Each jaw of an air-driven gripper swings about 22° on a pin, up to several times a second, with grease but no bush. The jaw is 17.9 mm thick with an 8 mm bore, and sits midway between two aluminium cheeks, also bored 8 mm, whose outer faces are 50 mm apart. An M4 set screw reaches the pin from the side, 20 mm from mid-length, and must keep it from turning or creeping out. Nothing may stand proud of the cheeks, because a mounting plate can lie against them. The jaw loads the pin with up to 1,420 N, when it alone is blocked. The yearly need is 800, and the pin must come out when a jaw is changed.

With no bush, the pin is itself the bearing surface. It is turned from C45, hardened, and ground to 7.97 mm, which leaves 0.03 mm of clearance in the 8 mm bores. A 60° centre in each end carries it for grinding.

Strength is not critical: 1,420 N in double shear over 50 mm² a section is 14 MPa. Bending asks more: with the load spread along the jaw and along 15.25 mm of each cheek, the moment is 1,420 × (17.9 + 2 × 15.25) / 8 = 8,590 N mm. On a section modulus of 50 mm³ that is about 170 MPa, still well below the 490 MPa at which quenched and tempered C45 yields. The diameter therefore follows the bores.

The pin is 48.5 ± 0.1 mm long, and 0.5 mm chamfers lead it through the three bores. A length of 50 mm, level with both cheeks, would leave no margin: the screw's flat point can be as small as 2.25 mm across and widens at 45°, so at the rim of the neck, 0.485 mm up, it measures only 3.22 mm. In a neck of 4.15 mm the pin can thus sit (4.15 − 3.22) / 2 = 0.47 mm off-centre, and at 50 mm it would stand proud by as much, even before any error in length. At its longest the shorter pin has 0.7 mm to spare at each end, which covers the play and leaves 0.23 mm for errors in the place of neck and screw. A neck of 7 mm diameter and 4.15 mm width, 20 mm from the middle, takes the tip of the set screw. The screw then locks the pin endways by shape as well as by pressure, and any burr it raises lies below the ground surface, so the pin can still be pushed out.

CAD program (build123d, mm):

```python
"""Pivot pin."""

import math
from build123d import *

BODY_T = 50
PIVOT_D = 8
SET_SCREW_Z = 20
PIN_D, PIN_L, PIN_CHAMFER = PIVOT_D - 0.03, BODY_T - 1.5, 0.5  # short enough to stay below both cheeks
PIN_CENTRE_D, PIN_CENTRE_ANGLE = 1.8, 60
PIN_CENTRE_DEPTH = PIN_CENTRE_D / 2 / math.tan(math.radians(PIN_CENTRE_ANGLE / 2))
PIN_NECK_D, PIN_NECK_W = 7, 4.15  # seat of the set screw
STANDING = (Align.CENTER, Align.CENTER, Align.MIN)

with BuildPart() as pin:
    Cylinder(PIN_D / 2, PIN_L)
    chamfer(pin.edges().filter_by(GeomType.CIRCLE), PIN_CHAMFER)
    # Neck for the set screw, and a lathe centre in each end
    with BuildSketch(Plane.XZ):
        with Locations((PIN_D / 2, SET_SCREW_Z)):
            Rectangle(PIN_D - PIN_NECK_D, PIN_NECK_W)
    revolve(axis=Axis.Z, mode=Mode.SUBTRACT)
    with Locations(*[Plane((0, 0, side * PIN_L / 2), z_dir=(0, 0, -side)) for side in (1, -1)]):
        Cone(PIN_CENTRE_D / 2, 0, PIN_CENTRE_DEPTH, align=STANDING, mode=Mode.SUBTRACT)

result = pin.part
```
